- Holds a 10 kg battery down on its tray in a mobile robot, even if the robot falls over. Allow 300 N upward.
- Datum: centre of the battery's flat plastic lid, which is 168 mm long (x) and 260 mm wide (y).
- Two vertical M6 threaded rods rise from the floor at x = ±97 mm, y = 0.
- Carrying handles rise from the lid on both sides; their near edges are at y = ±30 mm and must stay free for the fingers.
- Terminals lie near one edge, at y = −100 mm.
- Sideways the tray already holds the battery.
- Dry, indoors; 20 a year.

The bar has to span 194 mm between the rods and press on plastic without marking it. A 30 × 15 mm channel with 3 mm walls, laid on its back, does both: the flat web spreads the pressure, and the upright legs give stiffness.

If the whole 300 N acts in the middle, the bending moment is 150 × 97 = 14,550 N·mm. With a section modulus of about 313 mm³ that makes 46 MPa, a small part of what 6063-T6 bears. A flat strip 30 × 3 mm has a modulus of 45 mm³ and would see over 300 MPa.

At 30 mm wide it leaves 15 mm to each handle. The nuts sit between the legs, where 24 mm is free, so they don't stand above the bar.

It is standard channel, sawn to 216 mm, with two 6.6 mm holes for the rods.

CAD program (FreeCAD, mm):

```python
"""Battery bar."""

import FreeCAD as App
import Part
from FreeCAD import Vector

CLEAR = {3: 3.4, 4: 4.5, 5: 5.5, 6: 6.6, 8: 9}  # clearance holes by thread
BAR_L, BAR_W, BAR_H, BAR_WALL = 216, 30, 15, 3
ROD_X = 97
TIE_RODS = [(-ROD_X, 0), (ROD_X, 0)]


def channel(width, height, wall, length):
    """A channel along x, lying on its back."""
    bar = Part.makeBox(length, width, height, Vector(-length / 2, -width / 2, 0))
    inner = width - 2 * wall
    return bar.cut(Part.makeBox(length + 2, inner, height, Vector(-length / 2 - 1, -inner / 2, wall)))


bar = channel(BAR_W, BAR_H, BAR_WALL, BAR_L)
holes = [Part.makeCylinder(CLEAR[6] / 2, BAR_H + 2, Vector(x, y, -1)) for x, y in TIE_RODS]

result = bar.cut(holes)
Part.show(result)
```
